- Carries a mower's track frame on the outside of a 4 mm side plate, and passes its twist to the frame's cross tube.
- Datum: plate's outer face, x outward; y rearward, z up from the ground.
- Cross tube, 40 × 60 × 3, ends behind the plate at y 415–455, z 136–196.
- Two arms leave the rail's outer face at y 10 and 300. Each is 70 wide and stands from z 142 to 190.
- Worst load: the whole machine on one track, 3,430 N upward at x 104.
- The moving track band begins at x 29. Behind the rail its inner surface is at y 466 for z 196 and y 488 for z 166.
- Wet grass, mud and stones.
- 1,200 a year, left and right.

The load stands 104 mm off the plate, so the rail must resist 3,430 × 0.104 = 357 N m of twist. An open channel is poor at that. A closed 40 × 60 × 3 tube, the section the frame already uses, sees 357,000 / (2 × 37 × 57 × 3) = 28 MPa.

It is sawn from S235 and welded along the plate. The 60 mm side stands upright and gives the 48 mm high arms a full face. The front end is flush with the first arm, at y −25. The rear end runs to y 465 at the plate, so the whole cross tube is backed.

A square end there would leave only about 1 mm to the track band at the top. A 45° mitre shortens the outer side by 40 mm and opens that gap to about 19. The rail is symmetrical top to bottom, so one piece turned over serves both sides.

The model, in FreeCAD:

```python
"""Side rail. Takes the outriggers' twist past the side plate, into the cross tube. Its rear end backs the whole of that tube, and is mitred to clear the track.

Drawn for the left side about its own middle, which lies at x 20, y 220, z 166 from the brief's datum. Here x runs to the rear, y toward the plate and z up."""

import math

import FreeCAD as App
import Part
from FreeCAD import Vector

CROSS_TUBE, CROSS_TUBE_AT = (40, 60, 3), (435, 166)  # width, height and wall; y and z of its middle. The side rails are of the same tube
OUTRIGGER_Y = (10, 300)
OUTRIGGER_W = 70
SIDE_RAIL_Y, SIDE_RAIL_MITRE = (OUTRIGGER_Y[0] - OUTRIGGER_W / 2, CROSS_TUBE_AT[0] + CROSS_TUBE[0] / 2 + 10), 45  # along the side plate


def rounded_bar(length, wide, high, radius):
    bar = Part.makeBox(length, wide, high, Vector(-length / 2, -wide / 2, -high / 2))
    return bar.makeFillet(radius, [e for e in bar.Edges if e.BoundBox.XLength > length / 2])


def frame_tube(length):
    wide, high, wall = CROSS_TUBE
    outside = rounded_bar(length, wide, high, 2 * wall)
    inside = rounded_bar(length, wide - 2 * wall, high - 2 * wall, wall)
    return outside.cut(inside)


length = SIDE_RAIL_Y[1] - SIDE_RAIL_Y[0]
wide, high, wall = CROSS_TUBE

# The tube starts overlong at the rear, and the mitre cuts it to length
tube = frame_tube(length + wide).translated(Vector(wide / 2, 0, 0))


def mitre_x(y):
    return length / 2 + (y - wide / 2) * math.tan(math.radians(SIDE_RAIL_MITRE))


end = length / 2 + 2 * wide
offcut = Part.Face(Part.makePolygon([
    Vector(mitre_x(-wide), -wide, -high),
    Vector(end, -wide, -high),
    Vector(end, wide, -high),
    Vector(mitre_x(wide), wide, -high),
    Vector(mitre_x(-wide), -wide, -high),
])).extrude(Vector(0, 0, 2 * high))

result = tube.cut(offcut)
Part.show(result)
```
